This cover hangs under a dolly's deck and shields circuit boards that stay fixed to the deck. Take the deck's underside as the datum, x across the track and y along it, from the cover's middle: M4 threads are at (±105, ±146), and boards and sockets fill x -100 to 113, y ±130. A 52 mm motor enters through the -x end, at y 0 and 86 mm down, reaches 112 mm down and moves 3 mm up and down. At the +x end a 60 mm fan, 15 mm deep, comes on a plate with two M3 nuts at y ±30, 12 mm down, and its opening centres 54 mm down. Neighbours leave 137 mm toward -x, where the drive's bracket stands at y 38 to 117, 150 mm toward +x and, while the dolly is on its track, 150 mm of depth. The dolly lifts off the track. The cover must come off without unplugging the motor; 60 a year.

It carries nothing but a fan, so 1.5 mm aluminium sheet is enough, laser cut, folded into a tray and powder coated. It is 270 x 266 mm and 122 mm deep, which leaves about 8 mm under the motor.

The two long walls turn outward into 20 mm flanges, so all four deck screws are reached from below, outside the box. The corners stay open by 2 mm and need no welding.

The motor's opening is a notch that runs out at the top edge, so the box drops away from the motor. That takes 115 mm with the motor at its lowest, and the track leaves only 28 mm, so the dolly is lifted off it first. The notch is 61 mm wide: 4.5 mm clear all round against 3 mm of movement. Twelve slots of 50 x 4 mm let the air through. They sit at the far end from the fan's 72 x 66 mm window, so that the air crosses the boards. Six are beside the notch, at -y. Six more at +y of it would be all but shut, because the drive's bracket stands 2 mm in front of the wall there, so these six are in the +y long wall, at x -100 to -50, 10 mm apart and at the same height. The fan's plate goes behind the window, held by two screws through the wall.

The model, in CadQuery:

```python
"""Electronics box. z runs up from the underside of its floor; the deck's underside is at z = BOX_H."""

import cadquery as cq

CLEAR = {3: 3.4, 4: 4.5, 5: 5.5, 6: 6.6, 8: 8.4, 10: 11}
RAIL_H = 47
TIE_H = 12
DECK_T = 12
DECK_Z = 197
TREAD_GIVE = 0.2  # how far a loaded tread flattens on the rail
ROLLER_D = 80
ROLLER_Z = TIE_H + RAIL_H + ROLLER_D / 2 - TREAD_GIVE
TRAVEL_MOTOR_D = 52
BOX_L = 270
BOX_W = 266
BOX_H = 122
BOX_FLANGE = 20
SHEET_T = 1.5  # also the inner bend radius
BOX_SCREWS = [(x, y * (BOX_W / 2 + 13)) for x in (-105, 105) for y in (-1, 1)]
WINDOW_W = 72
WINDOW_H = 66
WINDOW_Z = 68
FAN_PLATE_SCREWS = [(-30, 42), (30, 42)]


def tray(length, width, height, flange):
    """A sheet with four walls folded up and reliefs at its corners; the two long walls have flanges outward."""
    t, x, y = SHEET_T, length / 2, width / 2
    ends = (
        cq.Workplane("XZ")
        .moveTo(0, 0)
        .lineTo(x - 2 * t, 0)
        .tangentArcPoint((x, 2 * t), relative=False)
        .lineTo(x, height)
        .lineTo(x - t, height)
        .lineTo(x - t, 2 * t)
        .tangentArcPoint((x - 2 * t, t), relative=False)
        .lineTo(0, t)
        .mirrorY()
        .extrude(y - 2 * t - 0.5, both=True)
    )
    sides = (
        cq.Workplane("YZ")
        .moveTo(0, 0)
        .lineTo(y - 2 * t, 0)
        .tangentArcPoint((y, 2 * t), relative=False)
        .lineTo(y, height - 2 * t)
        .tangentArcPoint((y + t, height - t), relative=False)
        .lineTo(y + flange, height - t)
        .lineTo(y + flange, height)
        .lineTo(y + t, height)
        .tangentArcPoint((y - t, height - 2 * t), relative=False)
        .lineTo(y - t, 2 * t)
        .tangentArcPoint((y - 2 * t, t), relative=False)
        .lineTo(0, t)
        .mirrorY()
        .extrude(x - 2 * t - 0.5, both=True)
    )
    end_walls = (
        cq.Workplane("XY", origin=(0, 0, 3 * t))
        .pushPoints([(-x + t / 2, 0), (x - t / 2, 0)])
        .rect(t, width)
        .extrude(height - 3 * t)
    )
    return ends.union(sides).union(end_walls)


motor_z = ROLLER_Z - (DECK_Z - DECK_T - BOX_H)

window = (
    cq.Workplane("YZ", origin=(BOX_L / 2, 0, WINDOW_Z))
    .rect(WINDOW_W, WINDOW_H)
    .extrude(-SHEET_T)
    .edges("|X")
    .fillet(1)
)

# notch for the motor, and air outlets
notch = (
    cq.Workplane("YZ", origin=(-BOX_L / 2, 0, BOX_H))
    .slot2D(2 * (BOX_H - motor_z) + TRAVEL_MOTOR_D + 9, TRAVEL_MOTOR_D + 9, 90)
    .extrude(SHEET_T)
)
end_outlets = (
    cq.Workplane("YZ", origin=(-BOX_L / 2, -75, WINDOW_Z))
    .rarray(10, 1, 6, 1)
    .slot2D(50, 4, 90)
    .extrude(SHEET_T)
)

# more air outlets, in the +y wall, clear of the drive's bracket
side_outlets = (
    cq.Workplane("XZ", origin=(-75, BOX_W / 2, WINDOW_Z))
    .rarray(10, 1, 6, 1)
    .slot2D(50, 4, 90)
    .extrude(SHEET_T)
)

deck_holes = (
    cq.Workplane("XY", origin=(0, 0, BOX_H))
    .pushPoints(BOX_SCREWS)
    .circle(5 / 2)
    .extrude(-2 * SHEET_T)
)
fan_plate_holes = (
    cq.Workplane("YZ", origin=(BOX_L / 2, 0, WINDOW_Z))
    .pushPoints(FAN_PLATE_SCREWS)
    .circle(CLEAR[3] / 2)
    .extrude(-2 * SHEET_T)
)

box = (
    tray(BOX_L, BOX_W, BOX_H, BOX_FLANGE)
    .cut(window)
    .cut(notch)
    .cut(end_outlets)
    .cut(side_outlets)
    .cut(deck_holes)
    .cut(fan_plate_holes)
)

result = box
```
